On the side of a robot tool changer two sensors end in M8 plugs with right-angle sockets, 8.5 mm thick, and this part protects them, stops the sockets from working off their 4 mm snaps, and leads their two 3.5 mm cables out sideways. It stands on a flat 77.5 mm wide; with that flat and the tool face as zero, the sockets reach 16.3 mm up and stand 12 and 31.5 mm back, over a notch 35 mm wide. Its top must take a module with four M4 screws on 50 x 18 mm and two 4 mm dowels midway, its front needs a place for a small optional switch, and it may rise 38 mm at most; 300 a year.

A solid block, milled from 6061 and anodised, gives the module a firm base: 78 x 30 mm and 24.7 mm high.

A 39 mm wide room is cut from below. Its roof is at 17 mm, 0.7 mm above the sockets, so they can't leave their 4 mm snaps. The rear socket reaches 35.75 mm back, past the block, so the room is open to the rear. A 12 mm wide gate leads the cables out at the left end, and a cross slot in it holds a rubber grommet.

Four M4 screws hold the block. Their heads stand on corner ledges 19 mm up, which keeps them below the module face. Two dowels place it. The front has a 41 x 8.2 mm bay, 5.5 mm deep, with a hole for a screw and a slot for a lead; 2 mm of wall remains behind the bay's floor.

The part in CadQuery (millimetres):

```python
"""Sensor block."""

from math import radians, sqrt, tan
import cadquery as cq

PITCH = {2.5: 0.45, 3: 0.5, 4: 0.7, 5: 0.8, 6: 1.0, 8: 1.25, 10: 1.5}
CLEARANCE = {3: 3.4, 4: 4.5, 6: 6.6}
POINT = 0.5 / tan(radians(59))  # a drill's point, for each mm of its diameter
RUN_OUT = 2  # pitches drilled past a thread
REAM_STOCK, REAM_ROOM = 0.2, 0.6  # a reamed hole is drilled so much smaller and deeper
LEAD_IN = 0.3
DOWEL_SLIP = 0.03
BLOCK_L, BLOCK_W, BLOCK_H, BLOCK_CHAMFER = 78, 30, 24.7, 1
BLOCK_SCREW_X = 35
BLOCK_SCREW_Y = (4, 26)
RELIEF, RELIEF_R, LEDGE_H = 8, 4, 19
BLOCK_DOWEL_D = 4
BLOCK_DOWEL_X = 25
BLOCK_DOWEL_Y = 26
BLOCK_DOWEL_DEPTH = 6
BAY_L, BAY_H, BAY_Z, BAY_DEPTH, BAY_CHAMFER = 41, 8.2, 12.4, 5.5, 1.4  # bay for an optional tool-present switch
BAY_SLOT_W, BAY_SLOT_DEPTH, TONGUE_R, TONGUE_FOOT, BAY_SCREW = 3, 8, 4, -0.5, 2.5
TICK_X, TICK_D, TICK_DEPTH = 4.8, 1.5, 0.2
ROOM_L, ROOM_FRONT, ROOM_H, ROOM_R = 39, 7.5, 17, 5.5  # open to the rear; its roof keeps the sockets on their plugs
GATE_W = 12
GATE_H = 15
GROMMET_X = -30
GROMMET_W = 16
GROMMET_T = 3
MODULE_X, MODULE_Y, MODULE_THREAD_DEPTH, MODULE_DOWEL_D, MODULE_DOWEL_DEPTH = 25, (4, 22), 6, 4, 6
MODULE_DOWEL_Y = sum(MODULE_Y) / 2


def stepped_hole(mouth, d, depth, drill, drill_depth):
    """A hole down from the origin, as a solid to cut; mouth holds the points of its rim."""
    return (
        cq.Workplane("XZ")
        .polyline(
            [
                (0, 0),
                *mouth,
                (d / 2, -depth),
                (drill / 2, -depth),
                (drill / 2, -drill_depth),
                (0, -drill_depth - POINT * drill),
            ]
        )
        .close()
        .revolve(360, (0, 0, 0), (0, 1, 0))
    )


def tap_drill(d):
    return round(d - PITCH[d], 2 if d < 3 else 1)


def tapped_hole(d, depth):
    return stepped_hole([(d / 2, 0)], d, depth, tap_drill(d), depth + RUN_OUT * PITCH[d])


def reamed_hole(d, depth):
    mouth = [(d / 2 + LEAD_IN, 0), (d / 2, -LEAD_IN)]
    return stepped_hole(mouth, d, depth, round(d - REAM_STOCK, 1), depth + REAM_ROOM)


def at_points(tool, points, z=0):
    return (
        cq.Workplane("XY", origin=(0, 0, z))
        .pushPoints(points)
        .eachpoint(lambda loc: tool.val().moved(loc), True)
    )


BLOCK_SCREWS = [(x, y) for x in (-BLOCK_SCREW_X, BLOCK_SCREW_X) for y in BLOCK_SCREW_Y]
BLOCK_DOWELS = [(x, BLOCK_DOWEL_Y) for x in (-BLOCK_DOWEL_X, BLOCK_DOWEL_X)]
MODULE_SCREWS = [(x, y) for x in (-MODULE_X, MODULE_X) for y in MODULE_Y]
MODULE_DOWELS = [(x, MODULE_DOWEL_Y) for x in (-MODULE_X, MODULE_X)]
BAY_TOP, BAY_BOTTOM, BAY_SLOT_X = BAY_Z + BAY_H / 2, BAY_Z - BAY_H / 2, (BAY_L - BAY_SLOT_W) / 2


def bay_outlines(grow):
    """The bay, its right corner relief and its lead slot with the tongue's round end, each grown by so much."""
    w, tongue_end = BAY_SLOT_W + 2 * grow, BAY_SLOT_W - BAY_L / 2
    front = cq.Workplane("XZ")
    bay = front.center(0, BAY_Z).rect(2 * BAY_SLOT_X, BAY_H + 2 * grow)
    relief = cq.Workplane("XZ").center(BAY_SLOT_X, BAY_Z).slot2D(BAY_H + w, w, 90)
    slot = cq.Workplane("XZ").center(-BAY_SLOT_X, 0).slot2D(2 * BAY_TOP - BAY_SLOT_W + w, w, 90)

    r = TONGUE_R - grow
    mid = r * sqrt(0.5)
    x = tongue_end + TONGUE_R
    low, high = TONGUE_FOOT + TONGUE_R, BAY_BOTTOM - TONGUE_R  # centres of the tongue's corners
    nose = (
        cq.Workplane("XZ")
        .moveTo(-BAY_SLOT_X, -BAY_SLOT_W)
        .lineTo(x, -BAY_SLOT_W)
        .lineTo(x, low - r)
        .threePointArc((x - mid, low - mid), (x - r, low))
        .lineTo(x - r, high)
        .threePointArc((x - mid, high + mid), (x, high + r))
        .lineTo(x, BAY_Z)
        .lineTo(-BAY_SLOT_X, BAY_Z)
        .close()
    )
    return [s.val() for s in (bay, relief, slot, nose)]


block = (
    cq.Workplane("XY")
    .box(BLOCK_L, BLOCK_W, BLOCK_H, centered=(True, False, False))
    .edges("|Z")
    .chamfer(BLOCK_CHAMFER)
    .edges("<Z")
    .chamfer(BLOCK_CHAMFER)
)

# Corner reliefs, fixing holes and the module face
reliefs = (
    cq.Workplane("XY", origin=(0, BLOCK_W / 2, LEDGE_H))
    .rarray(BLOCK_L, BLOCK_W, 2, 2)
    .rect(2 * RELIEF, 2 * RELIEF)
    .extrude(BLOCK_H)
    .edges("|Z")
    .fillet(RELIEF_R)
)
block = block.cut(reliefs).edges(">Z").chamfer(BLOCK_CHAMFER)
block = block.cut(cq.Workplane("XY").pushPoints(BLOCK_SCREWS).circle(CLEARANCE[4] / 2).extrude(BLOCK_H))
block_dowel = reamed_hole(BLOCK_DOWEL_D + DOWEL_SLIP, BLOCK_DOWEL_DEPTH).rotate((0, 0, 0), (1, 0, 0), 180)
block = block.cut(at_points(block_dowel, BLOCK_DOWELS))

# The module pattern, on a face whose y runs from the tool face to the wrist
block = block.cut(at_points(tapped_hole(4, MODULE_THREAD_DEPTH), MODULE_SCREWS, BLOCK_H))
block = block.cut(at_points(reamed_hole(MODULE_DOWEL_D, MODULE_DOWEL_DEPTH), MODULE_DOWELS, BLOCK_H))

# The bay in the front
for wall, mouth, depth in zip(bay_outlines(0), bay_outlines(BAY_CHAMFER), (BAY_DEPTH, BAY_DEPTH, BAY_SLOT_DEPTH, BAY_DEPTH)):
    block = block.cut(cq.Workplane(obj=cq.Solid.extrudeLinear(wall, [], cq.Vector(0, depth, 0))))
    inner = wall.moved(cq.Location((0, BAY_CHAMFER, 0)))
    block = block.cut(cq.Workplane(obj=cq.Solid.makeLoft([mouth, inner], True)))
block = block.cut(
    cq.Workplane("XZ", origin=(0, BAY_DEPTH, BAY_Z)).circle(BAY_SCREW / 2).extrude(-ROOM_FRONT)
)
for z, way in ((BAY_TOP, 1), (BAY_BOTTOM, -1)):
    tick = (
        cq.Workplane("XY")
        .cylinder(3 * BAY_CHAMFER, TICK_D / 2)
        .translate((0, TICK_DEPTH - TICK_D / 2, 0))
        .rotate((0, 0, 0), (1, 0, 0), 45 * way)
        .translate((TICK_X, BAY_CHAMFER / 2, z + way * BAY_CHAMFER / 2))
    )
    block = block.cut(tick)

# Room for the sockets, the gate for their leads and its grommet's pocket
room = (
    cq.Workplane("XY", origin=(0, ROOM_FRONT, 0))
    .box(ROOM_L, BLOCK_W, ROOM_H, centered=(True, False, False))
    .edges("|Z")
    .fillet(ROOM_R)
)
gate = cq.Workplane("XY").center(-BLOCK_L / 2, BLOCK_W / 2).rect(BLOCK_L, GATE_W).extrude(GATE_H)
grommet = (
    cq.Workplane("XY")
    .center(GROMMET_X, BLOCK_W / 2)
    .slot2D(GROMMET_W + GROMMET_T, GROMMET_T, 90)
    .extrude(GATE_H)
)
block = block.cut(room).cut(gate.union(grommet))

result = block
```
